A sleeve-shaped pinion slides onto a motor shaft and must not creep off. An M6 cap screw goes through its 22 mm bore into the shaft's end. I need the piece between the screw's head and the pinion's end face.

The bore has a keyway 2.8 mm deep that runs out at that face. The pinion's tooth roots are at 45 mm diameter and should stay uncovered. From the face to the gear case's floor there are 11 mm, of which the head takes 6.

The gears are straight-cut, so the only axial load is the pinion's weight and shaking, under 50 N. The screw is set with thread locker at about 3 kN. It runs in grease at 2,600 rpm. 300 a year.

The screw head is 10 mm across and the hole under it is 22, so this disc has to bridge the gap. At 32 mm diameter it bears on a 4.5 mm ring of the pinion's face, still 1.7 mm at the keyway, and stays well inside the tooth roots.

Thickness is 3 mm, which leaves 2 mm between screw head and floor. At 3 kN the bending stress averages about 6 × 3,000 × 6 / (2π × 12.7 × 3²) = 150 MPa; at the bore's edge it comes near C45's yield. The full preload of an M6 screw, about 9 kN, would dish it, so the low setting must go on the assembly sheet.

It is turned from bar and parted off, then faced so that both sides are flat. The 6.6 mm bore and the rim have 0.5 mm chamfers.

The model, in FreeCAD:

```python
"""Pinion washer."""

import FreeCAD as App
import Part
from FreeCAD import Vector

LEAD_IN = 0.5
Z = Vector(0, 0, 1)

METRIC = {3: (0.5, 3.4, 5.5, 2.5), 4: (0.7, 4.5, 7, 3), 5: (0.8, 5.5, 8.5, 4), 6: (1, 6.6, 10, 5), 8: (1.25, 9, 13, 6),
          10: (1.5, 11, 16, 8), 12: (1.75, 13.5, 18, 10), 16: (2, 18, 24, 14)}


def tube_profile(bore, steps, c=LEAD_IN):
    """A bush from z = 0 through steps (diameter, up to z), its ends chamfered."""
    points, z = [(bore / 2, c), (bore / 2 + c, 0)] if bore else [(0, 0)], 0
    for d, top in steps:
        points += [(d / 2, z), (d / 2, top)]
        z = top
    first, last = 2 if bore else 1, points.pop()
    points[first:first + 1] = [(points[first][0] - c, 0), (points[first][0], c)]
    return [*points, (last[0], z - c), (last[0] - c, z), *([(bore / 2 + c, z), (bore / 2, z - c)] if bore else [(0, z)])]


WASHER_PROFILE = tube_profile(METRIC[6][1], [(32, 3)])
profile = [Vector(x, 0, z) for x, z in WASHER_PROFILE]

piece = Part.Face(Part.makePolygon(profile + profile[:1])).revolve(Vector(0, 0, 0), Z, 360)

result = piece
Part.show(result)
```
